Bottom plate of a welded swivel housing at the end of a boom. A bearing cartridge sits in it, from which a gripper and a full bin hang.

Datum: swivel axis.

- Cartridge: spigot 150 h6; flange 208 lying on top; eight M10 on a 182 circle, the first at 22.5 degrees.
- Boom: 160 wide, ends 110 behind the axis, its underside level with the plate's underside.
- Housing walls stand on the plate and must enclose a gear of 204 on the axis and a pinion of 72, 132 behind it.
- Weight 7.3 kN downward, tilting moment 6.4 kN m in any direction.
- The axis must be square to the slide's rollers once everything is welded.
- 20 a year.

All the tilt passes from cartridge to boom through this plate, so it is 20 mm S355, plasma-cut to 515 × 280. A slot 160 wide lets it straddle the boom: two legs, 60 wide and 260 long, run back along the tube and give long seams. Between bore and boom end 35 mm remain.

The bore waits until the slide is welded. Then the floor borer cuts 150 H8 square to the roller brackets and faces a 211 mm spot, 2 mm deep, for the flange.

The weight presses the flange onto this face, so the screws answer only to tilt: 4 × 6,400 / (8 × 0.182) = 17.6 kN on the worst M10, well under its preload. Eighteen millimetres remain for the threads.

At the front and sides the plate reaches 145 and 140 from the axis, room for walls round the 204 gear.

CAD program (CadQuery, mm):

```python
"""Housing base."""

import cadquery as cq

PLATE = 20
SPOT = 2

HEAD_X = 2710
BOOM = (160, 80, 10)
BOOM_END = HEAD_X - 110
CASE_X = (-370, 145)
CASE_HALF = 140
CARTRIDGE_SEAT, CARTRIDGE_SPOT = 150, 211
CARTRIDGE_SCREWS = 182


def make_housing_base():
    boom_slot = (
        cq.Workplane("XY")
        .moveTo(CASE_X[0], -BOOM[0] / 2)
        .lineTo(BOOM_END - HEAD_X, -BOOM[0] / 2)
        .lineTo(BOOM_END - HEAD_X, BOOM[0] / 2)
        .lineTo(CASE_X[0], BOOM[0] / 2)
        .close()
        .extrude(PLATE)
    )
    return (
        cq.Workplane("XY")
        .center(sum(CASE_X) / 2, 0)
        .rect(CASE_X[1] - CASE_X[0], 2 * CASE_HALF)
        .extrude(PLATE)
        .cut(boom_slot)
        .faces(">Z")
        .workplane(origin=(0, 0, PLATE))
        .cboreHole(CARTRIDGE_SEAT, CARTRIDGE_SPOT, SPOT)
        .faces(">Z")
        .workplane(origin=(0, 0, PLATE))
        .polarArray(CARTRIDGE_SCREWS / 2, 22.5, 360, 8)
        .hole(10)
    )


result = make_housing_base()
```
